- 600 a year, two on each robot: one closes each side of the wrist's pivot and sets the play of its taper roller bearing.
- Datum: the outer face of the aluminium cheek, 54 mm across.
- Cheek: a 35 mm bore, with three M3 threads, 8 deep, on a 44 mm circle.
- Bearing: its outer ring fills the bore, and its back lies 7.25 mm below the datum. The ring is solid from 28 to 35 mm; inside that, rollers turn.
- A shim, nominally 0.25 mm, is chosen at assembly for a light preload.
- The pivot's shaft is 15 mm thick and ends 8 mm below the datum.
- Worst outward thrust from the bearing: about 2 kN.
- Dust must stay out.

One piece can be cover and bearing stop together. A flange lies on the cheek and a spigot reaches in to press the outer ring.

The spigot is 7 mm long, so with the 0.25 shim it just meets the ring, and the shim alone sets the preload. At 34.92 mm it slides in the bore and centres the cap. It is hollow to 28 mm, so it touches only the solid part of the ring and stays off the rollers.

The flange is 53 mm across and 4 thick, just inside the cheek's edge. Its three holes of 3.4 take button-head screws. A thrust of 2 kN gives each M3 about 0.7 kN, which 6 mm of thread in aluminium carries.

Aluminium 6061 is light at the arm's far end and strong enough here. All faces are turned from bar, the holes are drilled in a jig, and the cap is painted on its outside only: a coat on the spigot would jam it in the bore, and on its end or under the flange would upset the preload.

CAD program (CadQuery, mm):

```python
"""Wrist cap. z = 0 is the cheek's outer face, and z runs into its bore: the brief's depths below the datum are heights here."""

import cadquery as cq

PLAY = 0.04
CLEAR = {3: 3.4}  # ISO 273, medium
WRIST_BEARING_OUTER, WRIST_BEARING_WIDTH = 35, 11.75  # ISO 355
SHIM_T = 0.25
CAP_T = 4
WRIST_CAP_CIRCLE = 44
CHEEK_R = 27
CHEEK_Y = (38, 71)
WRIST_SHOULDER_Y = 52
BREAK = 0.5

WRIST_SPIGOT_L = CHEEK_Y[1] - WRIST_SHOULDER_Y - WRIST_BEARING_WIDTH - SHIM_T


def pivot_cap(radius, bearing_outer, spigot_l):
    """The spigot centres the cap. In the wrist it also presses the bearing's outer ring through a shim."""
    spigot, hollow = (bearing_outer - 2 * PLAY) / 2, bearing_outer / 2 - 3.5
    flange = cq.Workplane("XY").circle(radius).extrude(-CAP_T).faces("<Z").edges().chamfer(BREAK)
    rim = (
        cq.Workplane("XY")
        .circle(spigot)
        .extrude(spigot_l)
        .faces(">Z")
        .edges()
        .chamfer(BREAK)
        .cut(cq.Workplane("XY").circle(hollow).extrude(spigot_l))
    )
    bolts = (
        cq.Workplane("XY")
        .polarArray(WRIST_CAP_CIRCLE / 2, -90, 360, 3)
        .circle(CLEAR[3] / 2)
        .extrude(-CAP_T)
    )
    return flange.union(rim).cut(bolts)


result = pivot_cap(CHEEK_R - 0.5, WRIST_BEARING_OUTER, WRIST_SPIGOT_L)
```
